A small air cylinder of 20 mm bore needs a carrier for its guide ring and switch magnet, clamped between rod and piston. The datum is the rod's shoulder.

- Rod: 7.96 mm up to the shoulder, whose edge has a 0.15 mm chamfer, then a plain 5.46 mm pilot 3.5 mm long, then an M5 stud.
- Piston: its face lies 3.5 mm behind the shoulder, with a 10 mm recess 1.7 mm deep to be centred. It is tightened to 2.5 N·m.
- Guide ring: 17 mm bore, 19.85 mm outside, 3 mm long.
- Magnet ring: 15 mm bore, 19 mm outside, 3 mm long, brittle.
- In one version a return spring, 13 mm outside, pushes rearward at the shoulder's plane with up to 34 N, at full stroke.
- At full stroke the unit may rest on a flat rubber ring 8 mm ahead of the shoulder. A 1.5 mm air hole in the bore wall, centred 5 mm ahead, must stay open.
- 40,000 a year.

Every surface is round about one axis, so the holder is turned, in aluminium 6061-T6 to keep the moving mass down.

From the front, a 13.5 mm pocket 8 mm deep takes the rod's end with the spring round it. The shoulder clamps on the pocket's floor. At 2.5 N·m the M5 thread pulls about 2,500 N, and on the 17 mm² of contact that is some 150 MPa, which this alloy bears.

A 5.5 mm hole fits the rod's pilot, and a 9.96 mm spigot centres the piston. Steps of 16.9 and 14.9 mm carry the guide and magnet rings. Each seat is 0.1 mm longer than its ring, so the clamping force goes through the aluminium and never through the magnet.

The first 3.8 mm are only 18 mm across, which leaves 1 mm all round for air from the hole at full stroke.

The model, in build123d:

```python
"""Magnet holder. z runs rearward from its front face, so the rod's shoulder, the brief's datum, is at z = 8."""

from build123d import *

LEAD_IN = 0.3
RUNNING = 0.04  # comes off the spigot, so that it enters the piston's recess
PISTON_D = 19.6
HOLDER_L, HOLDER_NOSE_D, HOLDER_NOSE_L = 11.5, 18, 3.8
SPIGOT_D = 10
SPIGOT_L = 1.5
POCKET_D, POCKET_L = 13.5, 8
WEAR_BORE = 17
WEAR_L = 3
MAGNET_BORE = 15
MAGNET_L = 3
RING_PLAY = 0.1
MAGNET_AT = HOLDER_L - MAGNET_L - RING_PLAY
WEAR_AT = MAGNET_AT - WEAR_L - RING_PLAY
HOLDER_BORE = 5.5


def half_section(points):
    """The sketch of a round piece about z, from (diameter, z) points."""
    with BuildSketch(Plane.XZ) as sketch:
        with BuildLine():
            Polyline([(d / 2, z) for d, z in points], close=True)
        make_face()
    return sketch.sketch


def pocket(d, depth):
    """The room of a flat-bottomed seat with a lead-in, from z = 0 downward."""
    with BuildPart() as hole:
        revolve(half_section([(0, 0), (d + 2 * LEAD_IN, 0), (d, -LEAD_IN), (d, -depth), (0, -depth)]), Axis.Z)
    return hole.part


def holder_seats():
    """From the spigot over the seats of magnet and wear ring to the collar."""
    spigot, magnet, wear, end = SPIGOT_D - RUNNING, MAGNET_BORE - RING_PLAY, WEAR_BORE - RING_PLAY, HOLDER_L + SPIGOT_L
    return [(spigot - 2 * LEAD_IN, end), (spigot, end - LEAD_IN), (spigot, HOLDER_L),
            (magnet - 2 * LEAD_IN, HOLDER_L), (magnet, HOLDER_L - LEAD_IN), (magnet, MAGNET_AT), (wear - 2 * LEAD_IN, MAGNET_AT),
            (wear, MAGNET_AT - LEAD_IN), (wear, WEAR_AT), (PISTON_D, WEAR_AT)]


def holder_nose():
    return [(HOLDER_NOSE_D - 2 * LEAD_IN, 0), (HOLDER_NOSE_D, LEAD_IN), (HOLDER_NOSE_D, HOLDER_NOSE_L),
            (PISTON_D - 2 * LEAD_IN, HOLDER_NOSE_L), (PISTON_D, HOLDER_NOSE_L + LEAD_IN)]


with BuildPart() as piece:
    revolve(half_section([(0, HOLDER_L + SPIGOT_L), *holder_seats(), *holder_nose()[::-1], (0, 0)]), Axis.Z)
    with Locations(Plane.YX):
        add(pocket(POCKET_D, POCKET_L), mode=Mode.SUBTRACT)
    with Locations(Plane.YX.offset(-POCKET_L)):
        CounterSinkHole(HOLDER_BORE / 2, HOLDER_BORE / 2 + LEAD_IN, counter_sink_angle=90)

result = piece.part
```
